- Purpose: shield and mark the outer upright edge of an electrical cabinet, on the end wall that people pass with tubes.
- The wall is 2 mm sheet, 455 mm wide, from 120 to 1,360 mm above the floor.
- Datum: floor, and the wall's outer edge. Holes of 5.5 mm are in the wall 45 mm from that edge, at heights of 250, 740 and 1,230 mm.
- The wall can be reached from inside the cabinet for fixing.
- Nothing may stand out that catches a sleeve or a tube.
- It takes scrapes and light knocks, and must be replaceable alone.
- Yearly need: 120.

A strip that gets scraped should be cheap and easy to change. This one is 3 mm DC01, laser-cut, thicker than the 2 mm wall behind it, and powder coated yellow so that people see the edge.

It is 90 mm wide and 1,235 mm long, from 125 to 1,360 mm above the floor. It reaches out to the cabinet's edge, and the holes lie in its middle. A strip of 70 mm on the same holes would start 10 mm in and leave the edge itself bare: a tube that comes at more than 17 degrees to the wall would strike it before the strip.

Three 5 mm holes take press-in M5 studs, which pass through the wall to nuts inside. The outside therefore has no screw heads to catch on, and the strip can be changed by itself. Corners are rounded to 3 mm and edges broken by 0.3 mm.

CAD program (build123d, mm):

```python
"""Guard strip. The wall's outer edge lies at x = 930, y is the height above the floor, and z = 0 is the wall's outside."""

from build123d import *

SKIN = 2  # sheet of the covers
EDGE_BREAK = 0.3  # of cut sheet edges that a hand meets
SKIRT_Z = 120
SPLIT_Z = 1360
WALL_T = 3
STRIP_Y, STRIP_STUDS = (840, 930), (250, 740, 1230)  # out to the wall's edge, which it shields
CENTRE = [(0, 0)]
CUT = Mode.SUBTRACT


def drum(d, span, at=CENTRE, plane=Plane.XY, mode=Mode.ADD):
    """Cylinders at the points of a plane, between two levels along its normal."""
    with Locations(*[plane.location * Pos(u, v, sum(span) / 2) for u, v in at]):
        Cylinder(d / 2, abs(span[1] - span[0]), mode=mode)


def holes(at, d, span, plane=Plane.XY):
    drum(d, span, at, plane, CUT)


def prism(corners, span, plane=Plane.XY, r=0, mode=Mode.ADD):
    """A polygon of a plane, its corners rounded by r, between two levels."""
    with BuildSketch(plane.offset(span[0])) as outline:
        Polygon(*corners, align=None)
        if r:
            fillet(outline.vertices(), r)
    extrude(outline.sketch, span[1] - span[0], dir=plane.z_dir, mode=mode)


def panel(us, vs, span, plane=Plane.XY, r=0, mode=Mode.ADD):
    prism([(us[0], vs[0]), (us[1], vs[0]), (us[1], vs[1]), (us[0], vs[1])], span, plane, r, mode)


def break_edges(sheet, t=SKIN):
    """Bevels the outline of a sheet on both faces, and its openings except round holes."""
    through = {edge for edge in sheet.edges() if abs(edge.length - t) < 0.001}
    rims = {edge for face in sheet.faces() if through & set(face.edges()) for edge in face.edges()} - through
    chamfer([edge for edge in sheet.edges() if edge in rims and not edge.is_closed], EDGE_BREAK)


STRIP_SCREWS_AT = [(sum(STRIP_Y) / 2, z) for z in STRIP_STUDS]

with BuildPart() as part:
    panel(STRIP_Y, (SKIRT_Z + 5, SPLIT_Z), (0, WALL_T), r=3)
    holes(STRIP_SCREWS_AT, 5, (0, WALL_T))
    break_edges(part, WALL_T)

result = part.part
```
